A pod hangs under a wing on pairs of M5 button-head screws. Each pair passes through a 3 mm plywood web into a 5 mm tapped aluminium tongue. We need a part between the screw heads and the plywood that keeps the holes from tearing.

The two screws are 20 mm apart on a level line, and are 10 mm long under the head. Heads are 9.5 mm across. Measured from the middle of the pair, there is 15 mm of free height above and below, and a bulkhead stands 26 mm ahead.

On a hard landing one pair carries 1,300 N in the plane of the web. We expect the plywood to crush at about 65 MPa, and want 1.5 times the load in hand. Thirty-two a year.

Without help, each screw presses on the plywood with 650 / (3 × 5) = 43 MPa. Times 1.5 that is 65 MPa, with nothing left over. A glued metal plate takes part of the load from the screws and passes it into the face of the wood.

I cut it from 2 mm 6061-T6 sheet by laser. Two millimetres of plate and 3 of plywood leave exactly 5 mm of a 10 mm screw for the tapped tongue.

The plate is 40 × 26 mm, which fits the free height and stays 6 mm clear of the bulkhead. That gives about 980 mm² of glue. Even if the glue took the whole 1,300 N, it would see only 1.3 MPa.

The holes are 5.5 mm, so the pod can be lined up by hand. Corners are rounded to 4 mm.

CAD program (FreeCAD, mm):

```python
"""Hanger plate. Glued to the plywood web; spreads the load of a pair of screws into it."""

import FreeCAD as App
import Part
from FreeCAD import Vector

HANGER_PITCH = 20
HANGER_PLATE = (40, 26, 2)
BOLT_HOLE = 5.5

length, width, thickness = HANGER_PLATE

plate = Part.makeBox(length, width, thickness, Vector(-length / 2, -width / 2, -thickness / 2))
corners = [
    e for e in plate.Edges
    if abs(e.Vertexes[0].X - e.Vertexes[1].X) < 1e-6
    and abs(e.Vertexes[0].Y - e.Vertexes[1].Y) < 1e-6
]
plate = plate.makeFillet(4, corners)

for x in (-HANGER_PITCH / 2, HANGER_PITCH / 2):
    hole = Part.makeCylinder(BOLT_HOLE / 2, thickness + 2, Vector(x, 0, -thickness / 2 - 1))
    plate = plate.cut(hole)

result = plate
Part.show(result)
```
